- Compound gear, third shaft of a servo's reduction, on a fixed 1.5 mm steel pin.
- The pin stands in a tower whose top carries the gear. Heights in mm from that top: the tower is 6.4 across up to −2.5, then 4.2.
- Driven by an acetal pinion: 11 teeth, module 0.3, 20°, shift +0.45, centres 9.0, from −4.8 to −1.8; ratio 49:11. The wheel below that pinion has its top at −4.8 and sweeps under this gear.
- Drives a glass-filled nylon wheel: 35 teeth, module 0.4, 25°, shift −0.25, centres 9.0, from 2.65 to 5.85; ratio 35:10.
- Another pinion comes within 5.6 of the pin's axis above −1.6.
- The cover stops the gear at 6.05; it needs 0.2 of float.
- Load 47 mN m stalled, up to 700 rpm, greased.
- 200,000 a year.

The input teeth lie well below the tower's top and the output teeth above it, so the gear becomes a top hat: the wheel is the brim, and a hollow 7 mm wide drops over the tower.

Stalled, the upper pinion passes 47 / 2 = 23.5 N. Over 3.2 × 0.4 mm, with a form factor near 0.35, its roots carry about 50 MPa, to be tested. That is high for plain plastic, so it is glass-filled PBT, which also differs from both mating plastics.

The brim is 2.3 mm thick and starts 0.45 mm above the wheel that sweeps under it. The hat's wall is 1.2 mm, with a large radius at its crown. At 4.7 mm radius it clears the neighbouring pinion by 0.9 mm. The bore is 1.53 mm.

The gate sits under the brim in a pocket 0.5 mm deep, so its stub cannot touch the wheel below. It lies opposite a pinion tooth: the weld line then runs through the middle of that tooth and not through a root.

CAD program (FreeCAD, mm):

```python
"""Second gear. A top hat over the end pin's tower.

z = 0 is the brim's underside, 4.35 mm below the tower's top.
GEAR_1_Z, GEAR_2_Z, OUTPUT_Z, GEAR_TOP and TOWER_TOP are heights above the servo's base.
"""

import FreeCAD as App
import Part
from FreeCAD import Vector
from math import acos, cos, pi, radians, sin, tan

INNER_DRAFT = 1
ROOT_R = 0.4
STAGE_2 = (0.3, 11, 49, 20, 0.45)
STAGE_3 = (0.4, 10, 35, 25, 0.25)
BACKLASH = 0.05  # taken off the wheel's teeth; the pinion's keep their full thickness
GEAR_1_Z = 24.1
FACE_1, FACE_2, FACE_3, FACE_4 = 1.2, 2.3, 3.2, 3.8
FACE_GAP = 0.45
GEAR_2_Z = GEAR_1_Z + FACE_1 + FACE_GAP
OUTPUT_Z = GEAR_2_Z + FACE_2 + FACE_GAP
GEAR_TOP = OUTPUT_Z + FACE_4 + FACE_GAP + FACE_3
PIN_D = 1.5
GEAR_PLAY = 0.03
GEAR_BORE = PIN_D + GEAR_PLAY
PIN_LEAD = 0.2
TOWER_TOP = 30.1
HAT_BORE, HAT_D, HAT_WALL = 7, 9.4, 1.2
GATE_2_R = 5
GATE_2_DEPTH = 0.5
GATE_ROOM_W, GATE_ROOM_DRAFT = 2, 30


def rims(part, z):
    """The edges that lie in the level z."""
    return [e for e in part.Edges if abs(e.BoundBox.ZMin - z) < 1e-3 and abs(e.BoundBox.ZMax - z) < 1e-3]


def rings(part, z, diameter):
    """The circles of this diameter in the level z."""
    return [e for e in rims(part, z) if isinstance(e.Curve, Part.Circle) and abs(2 * e.Curve.Radius - diameter) < 0.02]


def drafted(diameter, amount, angle, base=Vector(0, 0, 0)):
    """A disc drawn up along Z from its base, its wall leaning inward by the draft."""
    return Part.makeCone(diameter / 2, diameter / 2 - amount * tan(radians(angle)), amount, base)


def gear_outline(z, module, count, pressure_angle, shift, thinned):
    """Involute teeth with rounded roots, the first tooth on +X."""
    angle, pitch = radians(pressure_angle), module * count / 2
    base, tip, root = pitch * cos(angle), pitch + module * (1 + shift), pitch - module * (1.25 - shift)
    foot = root + module / 4
    involute = lambda a: tan(a) - a
    half = lambda r: (pi / 2 + 2 * shift * tan(angle) - thinned / module) / count + involute(angle) - involute(acos(min(base / r, 1)))
    polar = lambda r, a: Vector(r * cos(a), r * sin(a), z)
    radii = [foot + (tip - foot) * k / 5 for k in range(6)]
    rising, falling = Part.BSplineCurve(), Part.BSplineCurve()
    rising.interpolate([polar(r, -half(r)) for r in radii])
    falling.interpolate([polar(r, half(r)) for r in reversed(radii)])
    tooth = [
        rising.toShape(),
        Part.Arc(polar(tip, -half(tip)), polar(tip, 0), polar(tip, half(tip))).toShape(),
        falling.toShape(),
        Part.Arc(polar(foot, half(foot)), polar(root, pi / count), polar(foot, 2 * pi / count - half(foot))).toShape(),
    ]
    edges = [edge.rotated(Vector(0, 0, 0), Vector(0, 0, 1), 360 * k / count) for k in range(count) for edge in tooth]
    return Part.Face(Part.Wire(edges))


def pinion_outline(z, stage, thinned=0):
    return gear_outline(z, stage[0], stage[1], stage[3], stage[4], thinned)


def wheel_outline(z, stage, thinned=BACKLASH):
    return gear_outline(z, stage[0], stage[2], stage[3], -stage[4], thinned)


def gate_pocket():
    """A dimple in the second gear's underside, in which the vestige of its gate clears the first gear."""
    return drafted(GATE_ROOM_W, GATE_2_DEPTH, GATE_ROOM_DRAFT, Vector(0, GATE_2_R, 0))


ceiling, height = TOWER_TOP - GEAR_2_Z, GEAR_TOP - GEAR_2_Z
gear = wheel_outline(0, STAGE_2).extrude(Vector(0, 0, FACE_2))
hat = drafted(HAT_D, ceiling + HAT_WALL - FACE_2, INNER_DRAFT, Vector(0, 0, FACE_2))
gear = gear.fuse(hat).removeSplitter()
gear = gear.makeFillet(HAT_WALL, rims(gear, ceiling + HAT_WALL))
gear = gear.makeFillet(ROOT_R, rings(gear, FACE_2, HAT_D))

pinion = pinion_outline(ceiling + HAT_WALL, STAGE_3).extrude(Vector(0, 0, height - ceiling - HAT_WALL))
pinion = pinion.rotated(Vector(0, 0, 0), Vector(0, 0, 1), 180 / STAGE_3[1])
gear = gear.fuse(pinion).removeSplitter()

hollow = drafted(HAT_BORE, ceiling, INNER_DRAFT)
hollow = hollow.makeFillet(ROOT_R, rims(hollow, ceiling))
gear = gear.cut(hollow)
gear = gear.cut(Part.makeCylinder(GEAR_BORE / 2, height))
gear = gear.makeChamfer(PIN_LEAD, rings(gear, ceiling, GEAR_BORE))
gear = gear.cut(gate_pocket())

result = gear
Part.show(result)
```
